- Keeps grit away from a derailleur pulley's bearing. It stands still while the pulley turns.
- Datum: inner face of the cage plate, on the pulley axis.
- An M4 bolt passes through. The end of a bearing bush, 7.5 mm across, lies 0.5 mm from the plate, and the bolt clamps the cap between them with about 3 kN.
- The pulley has a ring-shaped groove facing the plate, 11.5 mm inside and 16.2 mm outside. The groove's floor is 3.3 mm from the plate, its outer wall starts 1.3 mm away, and its hub starts 0.7 mm away.
- The pulley floats 0.2 mm each way along its axis, until its hub meets the cap with up to 50 N. Nothing else may touch.
- Water, salt and oil. Four per derailleur, 800,000 a year.

A skirt that never touches adds no drag and doesn't wear. The cap is a shallow cup whose skirt dips into the pulley's groove. Its flat bottom is the end stop for the pulley's hub.

Sheet of 0.5 mm fills the space between plate and bush. Under 3 kN on the bush's end, the pressure is 3,000/(π/4 × (7.5² − 4.2²)) = 99 MPa, which soft DC01 steel can take.

The cup is 15 mm across and 2 mm high. Its skirt passes the edge of the groove's outer wall by 0.7 mm, stays 0.6 mm inside that wall, and ends 1.3 mm above the floor. All these gaps exceed the pulley's float.

It is blanked, drawn and pierced in a press. The inside corner has a 1 mm radius, twice the sheet, so the shallow draw doesn't tear. The 4.2 mm hole sits in the flat bottom. Nickel plating protects it.

The model, in CadQuery:

```python
"""Dust cap."""

import cadquery as cq

BOLT_HOLE = 4.2
CAP_D, CAP_T, CAP_H, CAP_R = 15, 0.5, 2, 1


result = (
    cq.Workplane("XY")
    .circle(CAP_D / 2)
    .extrude(CAP_H)
    .faces("<Z")
    .edges()
    .fillet(CAP_R + CAP_T)
    .faces(">Z")
    .shell(-CAP_T)
    .faces("<Z")
    .workplane()
    .hole(BOLT_HOLE)
)
```
